This is the front half of a tilting camera housing on a small drone, joined to its back half on the upright plane through the tilt axis. With that axis as datum, 5 mm journals enter from both sides, between cheeks 25.4 mm apart; a camera module 8 mm square and 4.6 mm deep looks forward 0.9 mm below the axis, its holder's front 9.3 mm ahead and its 6.6 mm lens standing 2.2 mm further out; and a servo 12 mm wide and 6.4 mm deep sits on the axis, reaching from 3.2 mm below to 10.6 mm above it. A 1 mm trim plate, curved to a 45 mm radius, forms the face 14 mm ahead; two pegs on its back, 1.6 mm wide and 0.9 mm high, sit 3.8 mm to each side and 6.75 mm down, and end 11.7 mm ahead. Module and trim plate are glued in place. Screws from the back half arrive 8.6 mm to each side and 8.7 mm up. The module must look squarely out of the housing, which tilts with it through 90°, from straight ahead to straight down, in dry outdoor air; 200,000 are needed a year.

Because the seam runs through the tilt axis, each half carries half of the 5.2 mm journal bores, open to the parting plane. The ABS moulding then draws straight forward with no slides.

The shell has 1.2 mm walls and is 24.4 mm wide at the seam, which leaves 0.5 mm to each cheek. Its inner front face lies 9.3 mm ahead of the axis, where the module's holder rests. Two side ribs and one above it, 2.4 mm deep, keep the module from turning, so the picture stays level. The lens passes a 6.75 mm hole.

Two ribs reach back to the servo's front face and keep it from moving forward. Bosses at the upper corners take 1.4 mm tapping screws from the back half.

In front, the face is built out to the curve of the trim plate, which lies on it and is located by two small notches. These are open at the lower edge, so they place the plate sideways and stop it moving up, but only the glue keeps it from slipping down. Recesses around and above the lens give the face its windows.

The model, in FreeCAD:

```python
"""Camera front."""

import math
import FreeCAD as App
import Part
from FreeCAD import Vector

WALL = 1.2
THIN = 1.0  # ribs
RIB_DRAFT = 0.8
PLAY = 0.2
SLIP = 0.15  # play of a glued or located part, on its width
SMALL_PILOT = 1.1
SMALL_BOSS = 3.1
CAMERA_FACE = [(0, -7.3), (7.2, -7.2), (7.5, -3.5), (8.1, 2.6), (11.3, 10.4), (9.4, 12.8), (0, 12.1)]
CAMERA_SEAM = [(0, -8.5), (10.2, -8.4), (12.2, -4.4), (12.2, 2.6), (12.2, 10.8), (10, 13.2), (0, 13.2)]
CAMERA_FRONT_Y, BEZEL_Y, BEZEL_R, BEZEL_T = -10.5, -14, 45, 1
MOCK_WINDOW = [(0.6, 5, 0.5), (7.1, 3.3, 0.5), (10.1, 10.2, 0.5), (8.9, 11.7, 0.5), (0.6, 11.1, 0.5)]
LENS_WINDOW = [(0, 4), (-7, 2.2, 0.6), (-6.2, -5.3, 0.6), (6.2, -5.3, 0.6), (7, 2.2, 0.6)]
LENS_Z, LENS_D = -0.9, 6.6
MODULE_W = 8
MODULE_POCKET = 2.4
BEZEL_PEG = (3, 4.6, -7.2, -6.3)
JOURNAL_D = 5
SERVO_X = (-6, 6)
SERVO_T = 6.4
CAMERA_SCREWS = [(-8.6, 8.7), (8.6, 8.7)]
BOTH = (1, -1)
FORWARD = Vector(0, -1, 0)  # toward the nose; outlines are in x and z, depths run this way


def outline(corners, depth):
    """A flat wire through corners (x, z) or (x, z, radius), at a depth along FORWARD."""
    points = [Vector(c[0], -depth, c[1]) for c in corners]
    ends = []
    for i, p in enumerate(points):
        radius = corners[i][2] if len(corners[i]) > 2 else 0
        if not radius:
            ends.append((p,))
            continue
        a = (points[i - 1] - p).normalize()
        b = (points[(i + 1) % len(points)] - p).normalize()
        half = a.getAngle(b) / 2
        run = radius / math.tan(half)
        middle = p + (a + b).normalize() * (radius / math.sin(half) - radius)
        ends.append((p + a * run, middle, p + b * run))
    edges = []
    for here, after in zip(ends, ends[1:] + ends[:1]):
        if len(here) > 1:
            edges.append(Part.Arc(*here).toShape())
        edges.append(Part.LineSegment(here[-1], after[0]).toShape())
    return Part.Wire(edges)


def rect(x0, x1, z0, z1):
    return [(x0, z0), (x1, z0), (x1, z1), (x0, z1)]


def flipped(corners, side):
    return [(side * c[0], *c[1:]) for c in corners]


def whole(half):
    """An outline from its right half, which starts and ends on the centre line."""
    return list(half) + flipped(half[-2:0:-1], -1)


def inset(corners, by):
    """The same sharp-cornered outline, moved inward."""
    points = [Vector(c[0], c[1], 0) for c in corners]
    way = math.copysign(1, sum(a.cross(b).z for a, b in zip(points, points[1:] + points[:1])))
    out = []
    for i, p in enumerate(points):
        a = (p - points[i - 1]).normalize()
        b = (points[(i + 1) % len(points)] - p).normalize()
        move = by * way / (1 + a.dot(b))
        out.append((p.x - (a.y + b.y) * move, p.y + (a.x + b.x) * move))
    return out


def stack(*layers):
    """A solid through outlines at depths: (depth, corners), ..."""
    return Part.makeLoft([outline(corners, depth) for depth, corners in layers], True, True)


def block(corners, z0, z1, draft=RIB_DRAFT):
    """A prism that has the outline at z0 and narrows toward z1."""
    if not draft:
        return Part.Face(outline(corners, z0)).extrude(FORWARD * (z1 - z0))
    return stack((z0, corners), (z1, inset(corners, abs(z1 - z0) * math.tan(math.radians(draft)))))


def pin(at, d, z0, z1, draft=RIB_DRAFT):
    """A round boss or core pin of diameter d at z0 that narrows toward z1."""
    foot = Vector(at[0], -z0, at[1])
    if not draft:
        return Part.makeCylinder(d / 2, z1 - z0, foot, FORWARD)
    return Part.makeCone(d / 2, d / 2 - (z1 - z0) * math.tan(math.radians(draft)), z1 - z0, foot, FORWARD)


def camera_form(wall):
    """The front half of the housing; with a wall, the room inside."""
    return stack((0, inset(whole(CAMERA_SEAM), wall)), (-CAMERA_FRONT_Y - wall, inset(whole(CAMERA_FACE), wall)))


def bezel_drum(deep, reach=20):
    return Part.makeCylinder(BEZEL_R - deep, 2 * reach, Vector(0, BEZEL_Y + BEZEL_R, -reach))


def face_windows():
    return [block(corners, -CAMERA_FRONT_Y, 20, 0) for corners in (MOCK_WINDOW, flipped(MOCK_WINDOW, -1), LENS_WINDOW)]


def journal_bore():
    return Part.makeCylinder((JOURNAL_D + PLAY) / 2, 40, Vector(-20, 0, 0), Vector(1, 0, 0))


def servo_cradle():
    """Ribs that hold the servo."""
    (x0, x1), root = SERVO_X, -CAMERA_FRONT_Y - 0.5
    return [block(rect(x - 0.6, x + 0.6, 6, 9.5), SERVO_T / 2, root, -RIB_DRAFT) for x in (x0 + 1.5, x1 - 1.5)]


def module_pocket():
    """Two cheeks and a lintel round the camera module's square holder."""
    half, root = (MODULE_W + SLIP) / 2 - 0.04, -CAMERA_FRONT_Y - 0.5
    cheek = rect(half + 0.05, half + 0.05 + THIN, LENS_Z - 2.6, LENS_Z + half + 0.5)
    lintel = rect(-half - 0.5, half + 0.5, LENS_Z + half + 0.05, LENS_Z + half + 0.05 + THIN)
    plans = [flipped(cheek, side) for side in BOTH] + [lintel]
    return [block(plan, -CAMERA_FRONT_Y - WALL - MODULE_POCKET, root, -RIB_DRAFT) for plan in plans]


front = camera_form(0)
front = front.fuse(block(whole(CAMERA_FACE), -CAMERA_FRONT_Y, 20).common(bezel_drum(BEZEL_T)))
front = front.cut([camera_form(WALL), *face_windows()])
front = front.fuse(servo_cradle() + module_pocket())
front = front.fuse([pin(at, SMALL_BOSS, 0, -CAMERA_FRONT_Y - 0.5, -RIB_DRAFT).common(camera_form(WALL / 2)) for at in CAMERA_SCREWS])
front = front.cut([pin(at, SMALL_PILOT, -1, 4.5, 0) for at in CAMERA_SCREWS])
x0, x1, z0, z1 = BEZEL_PEG
front = front.cut([block(flipped(inset(rect(x0, x1, z0 - 1, z1), -SLIP / 2), side), -CAMERA_FRONT_Y + 1, 20, 0) for side in BOTH])
front = front.cut([journal_bore(), pin((0, LENS_Z), LENS_D + SLIP, 5, 20, 0)])

result = front.removeSplitter()
Part.show(result)
```
